- Takes the torque of three planet gears out to a customer's hub. Datum: the gearbox's mounting face, forward positive.
- Hub: 14 mm bore, 30 mm long, key 5 × 5 × 25, M5 end screw. The shaft ends at +35.
- Two bearings, 17 mm bore: -26 to -16 and -9.1 to +0.9, with a 6.9 mm spacer between; in front a 0.3 mm shim and a 17 × 1 circlip.
- Planets: on hardened pins, 5 h5 × 16, 13 mm from the axis at 120°. Their front faces are at -35.3, with 0.3 mm washers and 0.2 mm of play before this part.
- A Ø11.5 sun gear ends at -33.
- Housing round the planets: Ø40.8. Bearing housing starts at -26.
- 12 N·m shock; 200 N sideways at +19.5; 60 N axially.
- 10,000 a year.

Shaft and planet carrier are one piece, so no joint between them can slip at 12 N·m. It is turned from 42CrMo4 sold at 30 HRC, which needs no hardening afterwards and so doesn't warp. The journals are ground to Ø17.005 for a light press.

The carrier is a Ø37 disc, 7.8 mm thick, which holds nearly half of each pin. The holes are reamed right through to 4.97 mm, a press of up to 0.03 mm, and leave 3 mm to the rim. At 12 N·m a pin takes 308 N at 4.5 mm from the disc, if the three share the load: 113 MPa. A Ø13 recess, 2.5 mm deep, clears the sun's tip by 0.7 mm.

A Ø20 shoulder, 1 mm high, keeps the bearing off the disc and misses the pin holes by 0.5 mm. The Ø14 end is 30.5 mm long, so the end screw clamps a 30 mm hub only through a spacer ring. The closed keyway is 3 mm deep; an 11 mm core sees 16 × 12,000 / (π × 11³) = 46 MPa.

CAD program (CadQuery, mm):

```python
"""Output shaft. Shaft and planet carrier in one piece.

z points forward; z = 0 is the motor's rear face, 95 mm behind the gearbox's mounting face.
"""

from math import radians, tan
import cadquery as cq

REAR_H = 11.5
STACK_H = 18.5
FRONT_H = 11
JOURNAL_PRESS = 0.005
MODULE = 0.5
SUN_TEETH = 21
PLANET_TEETH = 31
PLANETS = 3
PLANET_H = 8
PLANET_FLOAT = 0.2
PIN_HOLE = 4.97
PIN_WASHER = (5.1, 10, 0.3)
CARRIER_D, CARRIER_H, SUN_ROOM, SHOULDER_D, SHOULDER_H = 37, 7.8, (13, 2.5), 20, 1
ORBIT = MODULE * (SUN_TEETH + PLANET_TEETH) / 2
ADAPTER_H = 5.5
BARREL_H = 39.5
FLANGE_H = 9
SPIGOT_H = 4.5
WASHER_H = 0.5
EDGE = 0.3
OUT_D, OUT_L, END_L, TIP_CHAMFER = 14, 35, 30.5, 1
KEY_L = 25
KEY_END = 3
KEYWAY_W = 4.98
KEYWAY_H = 3
END_TAP, END_CENTRE = (5, 12, 15), 6.5  # M5 behind a 60 degree centre
OUT_BEARING = (17, 35, 10)
BEARING_GAP = 7
PRELOAD = 0.1
SHAFT_GROOVE, SHAFT_CLIP_H = (16.2, 1.1), 1  # DIN 471, 17 mm
SHIM_H = 0.3
TAP_DRILL = {3: 2.5, 4: 3.3, 5: 4.2}
Z_FRONT = REAR_H + STACK_H
Z_FACE = Z_FRONT + FRONT_H
Z_BARREL = Z_FACE + ADAPTER_H
Z_PLANET = Z_BARREL + SPIGOT_H + WASHER_H + PLANET_FLOAT
Z_CARRIER = Z_PLANET + PLANET_H + PLANET_FLOAT + PIN_WASHER[2]
Z_FLANGE = Z_BARREL + BARREL_H
Z_MOUNT = Z_FLANGE + FLANGE_H
Z_BEARING = Z_CARRIER + CARRIER_H + SHOULDER_H
Z_SLEEVE = Z_BEARING + OUT_BEARING[2]
Z_SHIM = Z_SLEEVE + BEARING_GAP - PRELOAD + OUT_BEARING[2]
Z_SHAFT_CLIP = Z_SHIM + SHIM_H
Z_TIP = Z_MOUNT + OUT_L
Z_COLLAR = Z_TIP - END_L
Z_KEY = Z_TIP - KEY_END - KEY_L / 2


def turned(*points):
    """A solid of revolution from (diameter, z) points."""
    return cq.Workplane("XZ").polyline([(d / 2, z) for d, z in points]).close().revolve(360, (0, 0, 0), (0, 1, 0))


def tapped_hole(size, depth, drill_depth):
    """A thread down from z = 0, in a hole that ends in the drill's point."""
    drill = TAP_DRILL[size]
    return turned((0, 0), (size, 0), (size, -depth), (drill, -depth), (drill, -drill_depth), (0, -drill_depth - drill / 2 / tan(radians(59))))


def output_shaft_profile(stock=0):
    """(diameter, z) from the tip to the carrier's face; stock is left on the diameters that are ground."""
    end, journal, back = OUT_D + stock, OUT_BEARING[0] + JOURNAL_PRESS + stock, Z_CARRIER + CARRIER_H
    return [(end - 2 * TIP_CHAMFER, Z_TIP), (end, Z_TIP - TIP_CHAMFER), (end, Z_COLLAR), (journal - 1, Z_COLLAR), (journal, Z_COLLAR - 0.5),
            (journal, Z_BEARING), (SHOULDER_D, Z_BEARING), (SHOULDER_D, back), (CARRIER_D - 2 * EDGE, back), (CARRIER_D, back - EDGE),
            (CARRIER_D, Z_CARRIER + EDGE), (CARRIER_D - 2 * EDGE, Z_CARRIER)]


sun_room = cq.Workplane("XY", origin=(0, 0, Z_CARRIER)).circle(SUN_ROOM[0] / 2).extrude(SUN_ROOM[1])
groove = (
    cq.Workplane("XY", origin=(0, 0, Z_SHAFT_CLIP + SHAFT_CLIP_H - SHAFT_GROOVE[1]))
    .circle(SHOULDER_D / 2)
    .circle(SHAFT_GROOVE[0] / 2)
    .extrude(SHAFT_GROOVE[1])
)
keyway = (
    cq.Workplane("XZ", origin=(0, -OUT_D / 2, Z_KEY))
    .slot2D(KEY_L, KEYWAY_W, 90)
    .extrude(-KEYWAY_H)
)
end_tap = tapped_hole(*END_TAP).translate((0, 0, Z_TIP))
end_centre = turned((0, 0), (END_CENTRE, 0), (0, -END_CENTRE / 2 / tan(radians(30)))).translate((0, 0, Z_TIP))
# the pins are pressed through until they meet the anvil, flush with the carrier's back
pin_holes = (
    cq.Workplane("XY", origin=(0, 0, Z_CARRIER))
    .polarArray(ORBIT, 0, 360, PLANETS)
    .circle(PIN_HOLE / 2)
    .extrude(CARRIER_H)
)

result = (
    turned((0, Z_TIP), *output_shaft_profile(), (0, Z_CARRIER))
    .cut(sun_room)
    .cut(groove)
    .cut(keyway)
    .cut(end_tap)
    .cut(end_centre)
    .cut(pin_holes)
)
```
